- Supports a cable carrier, which lies and rolls on it as a router's gantry moves 2500 mm.
- Datum: the carrier's fixed end, on its middle line, at the level of its seat.
- The carrier is 100 wide, and its end bracket 104. The bracket has two M5 bushes, 25 along and 25 either side of the middle, screwed from below.
- The point where the loop lifts off moves between 188 and 1498 along.
- Leads come in level from behind the fixed end and need support just before it.
- Three arms on the wall hold it from below, near -35, 654 and 1454 along. They are mild steel.
- Load: carrier and leads, about 60 N on one span.
- Workshop dust; 60 a year.

The loop must always stand on the tray, so its length follows from the travel: 60 ahead of the fixed end for the leads, and 1540 beyond it, 42 past the farthest lift-off point. That makes 1600.

A flat 2.66 sheet would sag: on the 800 span, 60 N bends it by about 10 mm. Turning up both long edges by 50 raises the stiffness some 700 times and brings the sag to about 0.01 mm. The same edges keep the carrier from wandering. Inside, the channel is 118.7 wide, which leaves 7 beside the end bracket and 9 beside the links.

Both ends stay open, so the leads run straight in and dust can be swept out.

The piece is S235 sheet, laser cut with its two 5.5 mm screw holes and bent twice, then welded to the arms and painted with the frame.

The model, in build123d:

```python
"""Y tray."""

from build123d import *

SKIN = 2.66
CARRIER_PIN = 25
TRAY_W = 124
TRAY_H = 50
TRAY_LEAD = 60
Y_TRAY_L = 1600
THREADS = {3: (0.5, 2.5, 3.4, 6.5), 4: (0.7, 3.3, 4.5, 8), 5: (0.8, 4.2, 5.5, 10), 6: (1, 5, 6.6, 11), 8: (1.25, 6.8, 9, 15), 10: (1.5, 8.5, 11, 18), 16: (2, 14, 17.5, 26)}
DOWN = (0, 0, -1)
SIDES = (1, -1)
CUT = Mode.SUBTRACT


def outline(plane, corners):
    """A sketch through corners (u, v), or (u, v, radius) where they are rounded."""
    with BuildSketch(plane) as sketch:
        with BuildLine():
            Polyline(*(c[:2] for c in corners), close=True)
        make_face()
        for u, v, radius in (c for c in corners if len(c) == 3):
            fillet(sketch.vertices().sort_by_distance((u, v, 0))[0], radius)
    return sketch.sketch


def prism(plane, corners, amount, both=False, mode=Mode.ADD):
    extrude(outline(plane, corners), amount, dir=plane.z_dir, both=both, mode=mode)


def beside(line, gap):
    """The polyline that runs at a gap to the left of another."""
    ways = [(Vector(b) - Vector(a)).normalized() for a, b in zip(line, line[1:])]
    lefts = [Vector(-w.Y, w.X) for w in ways]
    return [tuple(Vector(p) + (a + b) * (gap / (1 + a.dot(b))))[:2] for p, a, b in zip(line, lefts[:1] + lefts, lefts + lefts[-1:])]


def folded(line, t):
    """The section of a sheet that lies to the left of a polyline, bent at an inside radius of one thickness."""
    near, far = list(line), beside(line, t)
    for k in range(1, len(line) - 1):
        turns_left = (Vector(line[k]) - Vector(line[k - 1])).cross(Vector(line[k + 1]) - Vector(line[k])).Z > 0
        near[k], far[k] = (*near[k], 2 * t if turns_left else t), (*far[k], t if turns_left else 2 * t)
    return near + far[::-1]


def pan(x0, x1, y0, y1, z, t, left, right, front, back):
    """A sheet with its outer face at z and flanges of these heights (negative: downward, 0: none); the corners are notched."""
    notch = 2 * t + 1
    for plane, (a, b), (first, last), (c, d), (near, far) in ((Plane.XZ, (x0, x1), (left, right), (-y1, -y0), (back, front)), (Plane.YZ, (y0, y1), (front, back), (x0, x1), (left, right))):
        if first or last:
            line = [(a, z + first)] * bool(first) + [(a, z), (b, z)] + [(b, z + last)] * bool(last)
            start, end = c + notch * bool(near), d - notch * bool(far)
            prism(plane.offset(start), folded(line if first + last > 0 else line[::-1], t), end - start)


def boss(d, points, way, length, mode=Mode.ADD):
    with Locations(*(Plane(p, z_dir=way) for p in points)):
        Cylinder(d / 2, length, align=(Align.CENTER, Align.CENTER, Align.MIN), mode=mode)


def drill(d, points, way, depth):
    boss(d, points, way, depth, CUT)


def clear(m, points, way, depth):
    drill(THREADS[m][2], points, way, depth)


length = Y_TRAY_L

with BuildPart() as tray:
    pan(-TRAY_LEAD, length - TRAY_LEAD, -TRAY_W / 2, TRAY_W / 2, -SKIN, SKIN, 0, 0, TRAY_H, TRAY_H)
    clear(5, [(CARRIER_PIN, s * CARRIER_PIN, 0) for s in SIDES], DOWN, SKIN)

result = tray.part
```
